This is the open-topped box of a drone's exchangeable battery. Datum: pack's nose at its underside; y to the tail, z up.

- Bay: 27.7 wide, rails at z -0.1, roof at z 12.25. Stops meet the nose outside x ±7, above z 4, with 30 N in a crash. The tail opening is at y 63.4; fingers need something to pull behind it.
- A flat lid, 1 thick, is joined on at z 11.
- Cell: soft pouch 23 x 55 x 9, which must not be squeezed; in front of it a small board 18 x 2 x 6.
- Charger board: 24.4 x 11.8 x 1, underside z 6.7, y 1.2 to 13. Contacts leave at the nose, 8.4 wide; a USB-C plug enters at the left side, y 7.1, 9.2 wide.
- A latch is joined underneath by two 1.8 mm pins at x ±3.5, y 28.2.
- 100,000 a year.

A soft pouch needs a stiff box with room to swell. I take ABS, injection moulded, since it can be welded to a lid and latch of the same plastic. With 1.1 mm walls and a width of 27.2 mm, the cell has 0.9 mm free at each side and above.

The length is 73.4 mm, so 10 mm stand out of the tail. Three ribs on each side and seven on the end make that a grip.

Two ledges carry the charger board at z 6.7, and two stops behind it take the push of the contacts when the pack goes home. The mouths for contacts and USB-C are open toward the lid, so the mould needs no slides.

The underside of the nose rises 0.8 mm over its last 3 mm, which helps it onto the rails. The flat front above that meets the stops. Two 1.9 mm holes in the floor locate the latch for welding.

CAD program (build123d, mm):

```python
"""Battery case. The origin is the drone's: the brief's datum lies at y -10, z 12 here."""

import functools
import math
from build123d import *

THIN, RIM = 1.0, 1.1  # lid and the board's stops; walls, floor and ledges
DRAFT = 0.6
FIT = 0.1  # between the charger board and its stops
PACK_HALF = 13.6
PACK_Y = (-10, 63.4)
PACK_Z = (12, 24)
PACK_RAMP = (3, 0.8)
GRIP_RIBS = 3
GRIP_PITCH = 2.5
CELL_Y = 4.7
PACK_BOARD, PACK_BOARD_Y, PACK_BOARD_Z, USB_MOUTH = (24.4, 11.8, 1), -2.9, 18.7, 9.2
SOCKET = (9, 5.4, 3.1)
CATCH_PEG = (3.5, 18.2)
LID_Z = PACK_Z[1] - THIN
PACK_BOARD_TOP = PACK_BOARD_Z + PACK_BOARD[2]


def lean(height, draft=DRAFT):
    return abs(height) * math.tan(math.radians(draft))


def rod(start, end, d, d_end=None):
    """A cylinder or cone between two points."""
    way = Vector(end) - Vector(start)
    plane = Plane(start, z_dir=way)
    return Solid.make_cone(d / 2, d_end / 2, way.length, plane) if d_end and abs(d_end - d) > 1e-6 else Solid.make_cylinder(d / 2, way.length, plane)


def peg(x, y, root, tip, d, draft=DRAFT):
    """A drafted boss or core pin along z, d across at its tip."""
    return rod((x, y, root), (x, y, tip), d + 2 * lean(tip - root, draft), d)


def rib(x0, x1, y0, y1, root, tip, r=0, draft=DRAFT):
    """A drafted rib or pocket along z, with these sizes at its tip."""
    levels = []
    for z, grow in ((root, lean(tip - root, draft)), (tip, 0)):
        face = Face.make_rect(abs(x1 - x0) + 2 * grow, abs(y1 - y0) + 2 * grow, Plane(((x0 + x1) / 2, (y0 + y1) / 2, z)))
        levels.append((face.fillet_2d(r + grow, face.vertices()) if r else face).outer_wire())
    return Solid.make_loft(levels, ruled=True)


def pair(*shapes):
    """The shapes, and their mirror images on the right side."""
    return [*shapes, *(shape.mirror(Plane.YZ) for shape in shapes)]


def pack_body(inset, top, bottom):
    less = inset + lean(LID_Z - bottom)
    body = rib(less - PACK_HALF, PACK_HALF - less, PACK_Y[0] + less, PACK_Y[1] - less, top, bottom, 1.5 - inset)
    return body.split(Plane((0, PACK_Y[0] + PACK_RAMP[0], bottom), z_dir=(0, PACK_RAMP[1], PACK_RAMP[0])), Keep.TOP)


def pack_mouths():
    """For the contacts, and for a USB-C plug."""
    return [rib(-SOCKET[0] / 2 + 0.3, SOCKET[0] / 2 - 0.3, PACK_Y[0] - 0.4, PACK_Y[0] + 1.3, LID_Z + 1, PACK_BOARD_TOP),
            rib(PACK_HALF - 1.3, PACK_HALF + 0.4, PACK_BOARD_Y - USB_MOUTH / 2, PACK_BOARD_Y + USB_MOUTH / 2, LID_Z + 1, PACK_BOARD_TOP - 0.1)]


@functools.cache
def make_battery_case():
    back = PACK_BOARD_Y + PACK_BOARD[1] / 2
    with BuildPart() as case:
        add(pack_body(0, LID_Z, PACK_Z[0]))
        add(pack_body(RIM, LID_Z, PACK_Z[0] + RIM), mode=Mode.SUBTRACT)
        add([rib(x - 0.5, x + 0.5, PACK_Y[1] - 0.5, PACK_Y[1] + 0.4, LID_Z, PACK_Z[0] + 2) for x in (-7.5, -5, -2.5, 0, 2.5, 5, 7.5)])  # grip ribs
        add(pair(*(rib(PACK_HALF - 0.5, PACK_HALF + 0.5, y - 0.5, y + 0.5, LID_Z, PACK_Z[0] + 2) for y in (PACK_Y[1] - GRIP_PITCH * (k + 1) for k in range(GRIP_RIBS)))))
        add(pair(rib(8, 8 + RIM, PACK_Y[0] + 0.5, CELL_Y - 2, PACK_Z[0] + THIN, PACK_BOARD_Z)))  # ledges for the board
        add(pair(rib(PACK_BOARD[0] / 2 - 1.5, PACK_HALF - 0.5, back + FIT, back + FIT + THIN, PACK_Z[0] + 0.5, PACK_BOARD_TOP)))  # its stops, beside the cell's own board
        add(pack_mouths(), mode=Mode.SUBTRACT)
        add(pair(peg(*CATCH_PEG, PACK_Z[0], PACK_Z[0] + RIM, 1.9, 0)), mode=Mode.SUBTRACT)
    return case.part


result = make_battery_case()
```
